The rotor core of a servo motor is a 50 mm stack of 100 sheets, and this is the sheet. The yearly need is 6 million.

It carries magnets outside and sits on the shaft inside. All sizes are from the shaft axis, with the keyway straight up:
- Shaft seat 24.05 mm in diameter. The keyway is 4.97 mm wide and its floor 10.3 mm above the axis. The stack is glued on and centred by a fixture while it cures.
- Two rows of ten magnets, each row half the stack long. Inner radius 17.35 mm, arc 32.6 degrees, 1.2 mm thick at the edges. They are glued on and need locating sideways.
- The second row must stand 3 degrees round from the first, against cogging.
- Peak torque 7.16 N m, 5000 rpm.

The sheet carries the magnets' return flux, so it is stamped from electrical steel, M400-50A, 0.5 mm thick. Bore and rim are cut in one stroke, which keeps them concentric.

The outside is 34.7 mm, to suit the magnets. Ten ribs, 0.9 mm wide, fill the 1.03 mm gaps between them with about 0.06 mm a side. They stand 0.6 mm high, half the magnets' edge, and so stay below the surface.

The bore is 24.13 mm, which leaves 0.04 mm all round for glue. A tab 4.87 mm wide drops into the keyway and stops 0.2 mm above its floor.

The ribs are set 1.5 degrees out of symmetry about the tab. Turned over, the same sheet puts them 1.5 degrees off the other way. Fifty sheets each way give the 3 degrees from a single die.

The part in FreeCAD (millimetres):

```python
"""Rotor lamination. The poles lie half the stagger off the key, so the second row is the same lamination turned over."""

import FreeCAD as App
import Part
from FreeCAD import Vector

PRESS = 0.03
PLATE_PRESS = 0.05
KEY_W = 5
KEYWAY_W = KEY_W - PRESS  # P9
CORE_SEAT_D = 24
CORE_KEY_FLOOR = 10.3
SHEET, PUNCH_R = 0.5, 0.25
POLES, STAGGER, CORE_D, CORE_RIB = 10, 3, 34.7, (0.9, 0.6)
CORE_GAP = 0.04  # glue line on the shaft; the rotor stack is centred while it cures

ORIGIN, Z = Vector(0, 0, 0), Vector(0, 0, 1)


def rounded_plate(length, width, radius, corner):
    box = Part.makeBox(length, width, SHEET, corner)
    return box.makeFillet(radius, [e for e in box.Edges if e.BoundBox.ZLength > SHEET / 2])


# The first rib covers the seam of the disc
disc = Part.makeCylinder(CORE_D / 2, SHEET)
rib = rounded_plate(2 * CORE_RIB[1], CORE_RIB[0], PUNCH_R,
                    Vector(CORE_D / 2 - CORE_RIB[1], -CORE_RIB[0] / 2, 0))
ribs = [rib.rotated(ORIGIN, Z, i * 360 / POLES) for i in range(POLES)]
core = disc.multiFuse(ribs).rotated(ORIGIN, Z, 90 + 180 / POLES + STAGGER / 2)

# The key covers the seam of the bore
bore = Part.makeCylinder((CORE_SEAT_D + PLATE_PRESS) / 2 + CORE_GAP, SHEET + 2, Vector(0, 0, -1))
core = core.cut(bore.rotated(ORIGIN, Z, 90))
key_w = KEYWAY_W - 0.1
key = rounded_plate(key_w, 3, 0.3, Vector(-key_w / 2, CORE_KEY_FLOOR + 0.2, 0))

result = core.fuse(key).removeSplitter()
Part.show(result)
```
